Four of these a year hold the curved rotor guards of a quadrotor. The origin is the rotor axis at the underside of the motor mount's platform, with 0° pointing outward. The platform is 28 mm across and 4 mm thick; four M3 motor screws come up through it, on diagonals of 19 and 16 mm. Inboard, an arm clamp hangs down from 14.5 mm off the axis. The guard's inner face is at 150 mm radius, with 3 mm screw holes 1 mm up, at -37°, 0° and 37°. On some rotors a reflective ball stands at 126 mm on the 0° line, on an M4 screw. A knock of 10 N may push the guard inward 77 mm up, and the guard must stay off the blades, whose tips run at 127 mm radius.

The knock acts 76 mm above the screws and bends the spokes upright: 10 N × 76 mm = 0.76 N m. A spoke 2 mm wide and 6 mm high has a modulus of 12 mm³, so even one alone sees only 63 MPa. Over its 130 mm it turns by 760 × 130 / (71,000 × 36) = 0.039 rad, which brings the guard 2.9 mm inward at the knock. Of the 23 mm to the blades, 20 mm remain for the guard's own bending. Laid flat, the same bar would be nine times less stiff.

All three spokes and the hub are routed from one 6 mm plate of 7075. The hub is sunk to a 2 mm floor, which the motor's screws clamp under the platform. The crescent of rim left on the outer side fits round the platform with 0.2 mm to spare and guides the carrier on; the motor's screws, with 0.1 mm to spare in their holes, set its place. Inboard the floor ends at 14 mm, clear of the arm clamp.

The spokes widen to 5.5 mm at their tips, for blind M2.5 threads 8 mm deep. A round boss on the middle one takes the ball's screw.

The part in build123d (millimetres):

```python
"""Guard carrier. Three spokes on edge, from a hub whose floor is clamped under the motor mount. Here z = 0 is the floor's underside, 2 mm below the brief's origin."""

import math
from build123d import *

CLEAR_M3 = 3.2
CLEAR_M4 = 4.3
PLATE = 2
EDGE_THREAD = 8
GUARD_R = 150
SPOKE_ANGLES, SPOKE_W, SPOKE_H = (-37, 0, 37), 2, 6  # on edge; the outer two stand near the guard's ends
SPOKE_BOSS, HUB_RING, HUB_SHIFT, HUB_OPEN = (11, 5.5), 16, 3.5, 5
HUB_SEAT_D = 28.4  # takes the mount's platform
MARKER_R = 126
MOTOR_D = 28
MOTOR_CLEAR_D = 10.5
MOTOR_HOLES = [(r * math.cos(math.radians(a)), r * math.sin(math.radians(a))) for r, a in ((9.5, 45), (8, 135), (9.5, 225), (8, 315))]  # the standard M3 pairs, 19 and 16 apart
TOP = (Align.CENTER, Align.CENTER, Align.MAX)


def polar(radius, angle):
    return radius * math.cos(math.radians(angle)), radius * math.sin(math.radians(angle))


def belted(circles):
    """The outline of a belt drawn anticlockwise round circles (x, y, radius)."""
    spans = []
    for (ax, ay, ar), (bx, by, br) in zip(circles, circles[1:] + circles[:1]):
        out = math.degrees(math.atan2(by - ay, bx - ax) - math.acos((ar - br) / math.hypot(bx - ax, by - ay)))
        spans.append((Vector(ax, ay) + polar(ar, out), Vector(bx, by) + polar(br, out)))
    with BuildSketch() as sketch:
        with BuildLine():
            for (start, end), (following, _) in zip(spans, spans[1:] + spans[:1]):
                Line(start, end)
                TangentArc(end, following, tangent=end - start)
        make_face()
    return sketch.sketch


def cut_edge_thread():
    """A blind M2.5 hole, down from the origin."""
    Cylinder(2.5 / 2, EDGE_THREAD, align=TOP, mode=Mode.SUBTRACT)
    Cylinder(2.05 / 2, EDGE_THREAD + 1, align=TOP, mode=Mode.SUBTRACT)


def cut_motor_holes():
    Circle(MOTOR_CLEAR_D / 2, mode=Mode.SUBTRACT)
    with Locations(*MOTOR_HOLES):
        Circle(CLEAR_M3 / 2, mode=Mode.SUBTRACT)


length, width = SPOKE_BOSS
with BuildPart() as part:
    with BuildSketch() as sketch:
        add(belted([(0, 0, MOTOR_D / 2), (HUB_SHIFT, 0, HUB_RING)]))
        with Locations(*[Rot(0, 0, a) for a in SPOKE_ANGLES]):
            Rectangle(GUARD_R - length, SPOKE_W, align=(Align.MIN, Align.CENTER))
            with Locations((GUARD_R, 0)):
                Polygon(*[(x, side * y) for side in (1, -1) for x, y in ((1, width / 2), (-length, width / 2), (-length - 4, SPOKE_W / 2))[::side]], align=None)
        with Locations((MARKER_R, 0)):
            Circle(4)
        fillet([v for v in sketch.vertices() if v.X > HUB_SHIFT and math.hypot(v.X, v.Y) < MOTOR_D], 2.2)
        fillet([v for v in sketch.vertices() if abs(math.hypot(v.X - MARKER_R, v.Y) - 4) < 0.01], 2.2)
        Circle(GUARD_R, mode=Mode.INTERSECT)
        with Locations((MARKER_R, 0)):
            Circle(CLEAR_M4 / 2, mode=Mode.SUBTRACT)
        cut_motor_holes()
    extrude(amount=SPOKE_H)
    with BuildSketch(Plane.XY.offset(PLATE)):
        Circle(HUB_SEAT_D / 2)
        with Locations((HUB_OPEN, 0)):
            Rectangle(MOTOR_D, 2 * MOTOR_D, align=(Align.MAX, Align.CENTER))
    extrude(amount=SPOKE_H, mode=Mode.SUBTRACT)
    with Locations(*[Rot(0, 0, a) * Pos(GUARD_R, 0, SPOKE_H / 2) * Rot(0, 90, 0) for a in SPOKE_ANGLES]):
        cut_edge_thread()

result = part.part
```
